A geared motor turns a table of powder bottles; the hub joins its shaft to the table. Heights are from the table's underside, down negative.
- Shaft 12 across, ending at -2, with a 4 x 4 key (DIN 6885) from -23 to -4
- Table plate 6 thick, with a centre bore of 20 and four holes for M5 on radius 17, screwed from above
- Room: inside a ring of bore 100, and above -34
- Torque 10 N m, at most 16, in both directions, with frequent stops
- The table must run true to the shaft
- The hub must not creep along the shaft
- 30 a year, dry air

Round, short and bored: this is turned from aluminium bar in one piece, then broached, tapped and anodised.

A spigot of 19.96, 4 high, centres the table in its bore, so the four screws only clamp. The body is 46 across, which leaves 3.5 of wall outside the M5 threads on radius 17. They are tapped 12 deep.

The body is 25 long, so it covers the whole key. At 16 N m the key pushes with 16 / 0.006 = 2,670 N on 1.5 x 19 mm, or 94 MPa, which this alloy bears. Its yield is about 275.

The keyway is cut to 7.8 from the axis, as the standard asks, and runs right through so that it can be broached. An M5 set screw, 7 above the lower end and opposite the key, keeps the hub from creeping.

The model, in build123d:

```python
"""Turntable hub. z = 0 is its lower end; the table's underside, from which the brief measures, is at z = 25."""

import math
from build123d import *

UP = (0, 0, 1)
DOWN = (0, 0, -1)
LEFT = (-1, 0, 0)
RIGHT = (1, 0, 0)
REAR = (0, 1, 0)
CUT = Mode.SUBTRACT
PITCH = {3: 0.5, 4: 0.7, 5: 0.8, 6: 1, 8: 1.25, 12: 1.75}


def polar(r, angle, about=(0, 0)):
    return (about[0] + r * math.cos(math.radians(angle)), about[1] + r * math.sin(math.radians(angle)))


def ring(r, count, start=0, about=(0, 0)):
    return [polar(r, start + 360 * k / count, about) for k in range(count)]


def on_z(points, z):
    return [(x, y, z) for x, y in points]


HUB_SCREWS = ring(17, 4, 45)
HUB_LENGTH = 25
HUB_SET = 7


def seat(at, way, turn=0):
    """A place whose z points the given way; its x points right if that way is upright, else up."""
    return Location(Plane(at, x_dir=UP if abs(way[2]) < 0.5 else RIGHT, z_dir=way)) * Rot(0, 0, turn)


def span(size, middle=0):
    return (middle - size / 2, middle + size / 2)


def corners(points):
    """The edges (start, middle of an arc or None, end) of a closed outline. A third value rounds that corner or, if negative, chamfers it."""
    ends = []
    for before, here, after in zip(points[-1:] + points[:-1], points, points[1:] + points[:1]):
        p, size = Vector(here[:2]), here[2] if len(here) > 2 else 0
        a, b = (Vector(before[:2]) - p).normalized(), (Vector(after[:2]) - p).normalized()
        half = math.radians(a.get_angle(b)) / 2
        back = size / math.tan(half) if size > 0 else -size
        ends.append((p + a * back, p + (a + b).normalized() * (size / math.sin(half) - size) if size > 0 else None, p + b * back))
    edges = [edge for corner, following in zip(ends, ends[1:] + ends[:1]) for edge in (corner, (corner[2], None, following[0]))]
    return [edge for edge in edges if (edge[0] - edge[2]).length > 1e-4]


def outline(points, plane=Plane.XY):
    return plane * Face(Wire([Edge.make_line(a, b) if m is None else Edge.make_three_point_arc(a, m, b) for a, m, b in corners(points)]))


def block(xs, ys, zs, mode=Mode.ADD, r=0, along="z"):
    """A box between two values on each axis, with the edges along one axis rounded."""
    (x0, x1), (y0, y1), (z0, z1) = sorted(xs), sorted(ys), sorted(zs)
    plane, (u0, u1), (v0, v1), way, length = {
        "z": (Plane.XY.offset(z0), (x0, x1), (y0, y1), UP, z1 - z0),
        "y": (Plane.XZ.offset(-y0), (x0, x1), (z0, z1), REAR, y1 - y0),
        "x": (Plane.YZ.offset(x0), (y0, y1), (z0, z1), RIGHT, x1 - x0),
    }[along]
    extrude(outline([(u0, v0, r), (u1, v0, r), (u1, v1, r), (u0, v1, r)], plane), length, dir=way, mode=mode)


def rods(d, points, way, length, mode=Mode.ADD):
    with Locations(*[seat(p, way) for p in points]):
        Cylinder(d / 2, length, align=(Align.CENTER, Align.CENTER, Align.MIN), mode=mode)


def holes(d, points, way, depth):
    rods(d, points, way, depth, CUT)


def tapped(d, points, way, depth):
    """Blind threads, drilled three pitches deeper."""
    core, deep = (d - PITCH[d]) / 2, depth + 3 * PITCH[d]
    section = outline([(0, 0), (d / 2, 0), (d / 2, depth), (core, depth), (core, deep), (0, deep + 0.6 * core)], Plane.XZ)
    add([seat(p, way) * Solid.revolve(section, 360, Axis.Z) for p in points], mode=CUT)


def turned(profile, mode=Mode.ADD):
    """A profile of (radius, z) points, revolved about z."""
    revolve(outline(profile, Plane.XZ), Axis.Z, mode=mode)


HUB = [(6, 0, -0.5), (23, 0, -0.5), (23, HUB_LENGTH, -0.5), (9.98, HUB_LENGTH), (9.98, HUB_LENGTH + 4, -0.5), (6, HUB_LENGTH + 4, -0.3)]
KEY_WIDTH, KEYWAY_TOP = 4, 7.8  # DIN 6885, 4 x 4 on a shaft of 12

with BuildPart() as p:
    turned(HUB)
    block((0, KEYWAY_TOP), span(KEY_WIDTH), (0, HUB_LENGTH + 4), CUT)
    tapped(5, on_z(HUB_SCREWS, HUB_LENGTH), DOWN, 12)
    holes(5, [(0, 0, HUB_SET)], LEFT, 23)

result = p.part
```
